A service robot's gripper has two of these, facing each other, to hold glasses and bottles.
- Each hangs on two 4 mm pins. Take the first as datum. The second lies 17 mm further out and 12 mm higher.
- Both pins sit in slotted links with 10.2 mm between their cheeks. The part turns on the pins.
- When the gripper is shut, the first pin is 13 mm from the middle plane. A 2 mm rubber pad on each gripping face must then just not touch its partner.
- The pad needs a flat face 20 mm wide and about 40 mm long, below the links.
- Grip force at the pad's middle: 45 N when shut, up to 218 N near full opening, and twice that if only this finger is blocked.
- We need 240 a year, in small lots.

With the pins fixed, the gripping face follows. It lies 10.8 mm inward of the first pin. The 2 mm pad then ends at 12.8 mm, which leaves 0.2 mm to the middle plane.

The upper part is a tongue 10 mm thick, with 0.1 mm of play on each side in the links. From 8 mm below the first pin the finger widens to 20 mm, the full width of the pad, and it ends 54 mm below the pin. The back tapers toward the tip, so the finger gets in between glasses.

The weakest place is the arm of the tongue that runs up to the second pin. The pad's middle lies 31.5 mm below the first pin. Near full opening the links stand 12° below level, and the outer one pushes outward at the second pin along a line 15.3 mm from the first: 436 N x 31.5 mm / 15.3 mm = 900 N. Of this, 660 N act across the arm and 610 N along it. In the hollow, 12 mm from the second pin, 660 N x 12 mm = 7.9 N m acts on a section about 10 x 11 mm. That is roughly 39 MPa, or 45 MPa with the pull along the arm. 6061-T6 yields at 240 MPa or more, so it will do, and steel would only add weight at the end of an arm.

All shapes lie in one profile with a step on each side, so the piece is milled from both faces. The holes are 4.03 mm, to run on the pins.

CAD program (CadQuery, mm):

```python
"""Finger."""

import math
import cadquery as cq

PIN_D = 4
INNER_PIVOT = (13, -69)
OUTER_PIVOT = (30, -57)
TONGUE_HALF = 5
FINGER_HALF = 10
FINGER_L = 54
EYE_R = 5.5
PAD = (20, 42, 2)
SIDES = (1, -1)


def belt(*wheels):
    """The outline that runs anticlockwise round circles (x, y, r): r is negative at a hollow."""
    normals = []
    for (ax, ay, ra), (bx, by, rb) in zip(wheels, wheels[1:] + wheels[:1]):
        normals.append(math.atan2(by - ay, bx - ax) + math.acos((rb - ra) / math.hypot(bx - ax, by - ay)))

    def touch(wheel, angle):
        x, y, r = wheel
        return (x - r * math.cos(angle), y - r * math.sin(angle))

    outline = cq.Workplane("XZ").moveTo(*touch(wheels[0], normals[-1]))
    for k, wheel in enumerate(wheels):
        before, after = normals[k - 1], normals[k]
        sweep = (after - before) % math.tau if wheel[2] > 0 else -((before - after) % math.tau)
        if k:
            outline = outline.lineTo(*touch(wheel, before))
        outline = outline.threePointArc(touch(wheel, before + sweep / 2), touch(wheel, after))
    return outline.close()


HEEL = (OUTER_PIVOT[0] - INNER_PIVOT[0], OUTER_PIVOT[1] - INNER_PIVOT[1])
RUNNING_HOLE = PIN_D + 0.03
PAD_X = -INNER_PIVOT[0] + 0.2

face = PAD_X + PAD[2]
finger = belt(
    (face + 2, -FINGER_L + 2, 2),
    (face + 6, -FINGER_L + 3, 3),
    (2, -20, 6),
    (14, -2, -4.5),
    (*HEEL, EYE_R),
    (0, 0, EYE_R),
    (face + 2, -11, 2),
).extrude(FINGER_HALF, both=True)

for s in SIDES:  # the tongue that runs in both links
    finger = finger.cut(
        cq.Workplane("XY")
        .box(70, FINGER_HALF - TONGUE_HALF, 38)
        .translate((5, s * (TONGUE_HALF + FINGER_HALF) / 2, 11))
    )

pin_holes = (
    cq.Workplane("XZ")
    .pushPoints([(0, 0), HEEL])
    .circle(RUNNING_HOLE / 2)
    .extrude(30, both=True)
)

result = finger.cut(pin_holes)
```
